A robot's mist cannon is raised by arms, and this is the lower right one. One a year. Take the rear pivot as datum, with the arm level.

The front pivot is 300 mm ahead and 26.8 mm nearer the robot's middle, in a slot 17.3 mm wide. The rear pivot has 26.4 mm between bush flanges. Both turn on bushes of 9.8 mm.

An actuator's steel bracket, 26 wide and 46 long, fits under the arm with two M4 screws 34 apart, centred 176 ahead. Its top face is 15 below the pivots' line. The actuator pushes with 500 N. With the boom down and the cannon blocked, that puts 233 N across the arm's front end.

A second arm runs parallel above; its underside comes as near as 21.2 mm to the pivots' line. Our largest machine for solid shapes has a bed 310 mm square. The arm works in mist.

Blocked, the arm bends most over the actuator: 233 N × 124 mm = 29 N m. A section 26 wide and 30 high, taken as solid, sees 29,000 / 3,900 = 7.4 MPa. PLA carries that, provided the layers run lengthwise, so the arm is printed on its underside.

With its round ends it is 330 mm long, so it lies on the bed from corner to corner.

It stays straight and 26 mm wide as far as 208 mm, past the bracket. Only then does it crank inward, and it narrows to 16 mm for the slot. The bracket's screws go into two M4 inserts from below. A rib on top, 5 mm high, backs the section over the front insert. It can't be higher: its top is 20 mm above the pivots' line, and the upper arm comes down to 21.2.

Both pivots are reamed to 10 mm, which gives the bushes 0.2 mm of play.

CAD program (CadQuery, mm):

```python
"""Right lower arm."""

import cadquery as cq

INSERT_LONG = {3: 5, 4: 5}  # heat-set inserts, in holes of d + 1
SIDE_T = 0.8
HULL_X = 102  # inner faces of the hull sides
SIDE_X = HULL_X + SIDE_T
POST_W = 54
POST_X = SIDE_X + POST_W / 2
ARM = 300
ARM_W = 26
ARM_END_W = 16
ARM_END_X = 103
LOWER_H = 30
LOWER_CRANK = ((208, 270), (208, 258))
BUSH_D = 10
LIFT_EYE = (176, 31)
BRACKET_SCREWS = 34


def arm_plan(crank):
    """A left arm from above: its outer face, then its inner face, as (x, y) from the post's pivot."""
    end = ARM_END_X - POST_X
    return [
        [
            (way * ARM_W / 2, 20),
            (way * ARM_W / 2, -start),
            (end + way * ARM_END_W / 2, -stop),
            (end + way * ARM_END_W / 2, -ARM - 20),
        ]
        for way, (start, stop) in zip((1, -1), crank)
    ]


def arm_blank(high, crank):
    outer, inner = arm_plan(crank)
    side = (
        cq.Workplane("YZ", origin=(-POST_W, -ARM / 2, 0))
        .slot2D(ARM + high, high)
        .pushPoints([(-ARM / 2, 0), (ARM / 2, 0)])
        .circle(BUSH_D / 2)
        .extrude(2 * POST_W)
    )
    return (
        cq.Workplane("XY", origin=(0, 0, -high))
        .polyline(outer + inner[::-1])
        .close()
        .extrude(2 * high)
        .intersect(side)
        .edges("%CIRCLE")
        .edges(cq.selectors.RadiusNthSelector(0))
        .chamfer(0.6)
    )


def lower_arm():
    rib_w = ARM_W - 6
    # rib over the actuator's bracket
    rib = (
        cq.Workplane("YZ", origin=(-rib_w / 2, -LOWER_CRANK[0][0] + 18, LOWER_H / 2 + 5 / 2))
        .sketch()
        .trapezoid(34, 5, 60)
        .finalize()
        .extrude(rib_w)
    )
    inserts = (
        cq.Workplane("XY", origin=(0, -LIFT_EYE[0], -LOWER_H / 2))
        .rarray(1, BRACKET_SCREWS, 1, 2)
        .circle(5 / 2)
        .extrude(INSERT_LONG[4] + 2)
    )
    return arm_blank(LOWER_H, LOWER_CRANK).union(rib).cut(inserts)


result = lower_arm().mirror("YZ").rotate((0, 0, 0), (0, 0, 1), 45)
```
